On the platform of an incubator shaker, each 1,000 ml conical flask needs a holder that works with one hand. Datum: the flask's axis, at the platform's top.

- Flask: 131 mm across at its widest, 22 mm above its base, then a 17 degree cone; 220 high.
- It goes in and out from above with under 100 N, and stays put half full at 500 rpm, under 26 m/s² sideways.
- It stands on a 90 mm disc whose top is 5.4 mm up. Four M5 screws, 30 mm out along x and y, go through disc and holder into the platform.
- The next flasks stand 150 mm away along x and y.
- A garter spring, 5 mm thick and 409 mm round as fitted, supplies closing force: 4 N of tension opens its coils, and each mm of stretch adds 0.039 N.
- Spilt medium, ethanol, 4 to 80 °C.
- Nine per shaker: 5,400 a year.

To leave the second hand free, the flask itself opens the clamp. Four fingers, 40 mm wide, rise from a flat centre. They are one blank of 0.61 mm spring stainless 301, laser-cut and bent. Left raw, edges this thin would cut the hands that reach between the flasks, so they are brushed round, to about 0.2 mm on both faces, before bending.

Each finger first leans out to a knee 27 mm up, level with the flask's widest part and about 1.5 mm clear of it. It then leans in to a waist at radius 53, 65 mm up. The cone is 55 there, so the seated flask keeps the fingers 2 mm open and they press it down. Their tips curl round the garter spring.

Going in, the flask spreads each waist by 65.5 - 53.1 = 12.4 mm and each tip by about 20. Fingers along x and y would then hit the next clamp's: 66 + 20 + 66 = 152 mm against 150. They therefore point along the diagonals.

I estimate 91 N in and 94 N out at a friction of 0.3, but 109 and 114 N at 0.4, which misses the limit. This is still to be tested.

The part in build123d (millimetres):

```python
"""Flask clamp."""

from build123d import *

ON = (Align.CENTER, Align.CENTER, Align.MIN)
GRID = 30
CLAMP_T = 0.61  # all cut edges are brushed round, to about 0.2, before bending
CLAMP_R = 2.6
FINGER_W = 40
DISC_D = 90
FINGER, CURL = [(58, 0), (29, 70), (40, 111), (39, 80)], 240  # lengths and headings, for a conical flask of 1000 ml, 131 across: the knee clears its belly
FINGER_POINTS = [sum((Vector(l, 0).rotate(Axis.Z, a) for l, a in FINGER[:k]), Vector()) for k in range(len(FINGER) + 1)]
FINGER_TURNS = [Rot(0, 0, a) for a in (45, 135, 225, 315)]
DISC_HOLES = [Rot(0, 0, a) * Pos(GRID, 0) for a in (0, 90, 180, 270)]


def holes(places, d, reach=10):
    """In the piece that is being built: a round hole at each place."""
    with Locations(*places):
        Cylinder(d / 2, 2 * reach, mode=Mode.SUBTRACT)


with BuildPart() as finger:
    with BuildSketch(Plane.XZ):
        with BuildLine():
            stem = FilletPolyline(*FINGER_POINTS, radius=[CLAMP_R + CLAMP_T, CLAMP_R + CLAMP_T, CLAMP_R])
            JernArc(stem @ 1, stem % 1, CLAMP_R, -CURL)
            offset(amount=CLAMP_T, side=Side.LEFT, kind=Kind.INTERSECTION)
        make_face()
    extrude(amount=FINGER_W / 2, both=True)
with BuildPart() as clamp:
    Cylinder(DISC_D / 2, CLAMP_T, align=ON)
    with Locations(*FINGER_TURNS):
        add(finger.part)
    holes(DISC_HOLES, 5.5, 1)

result = clamp.part
```
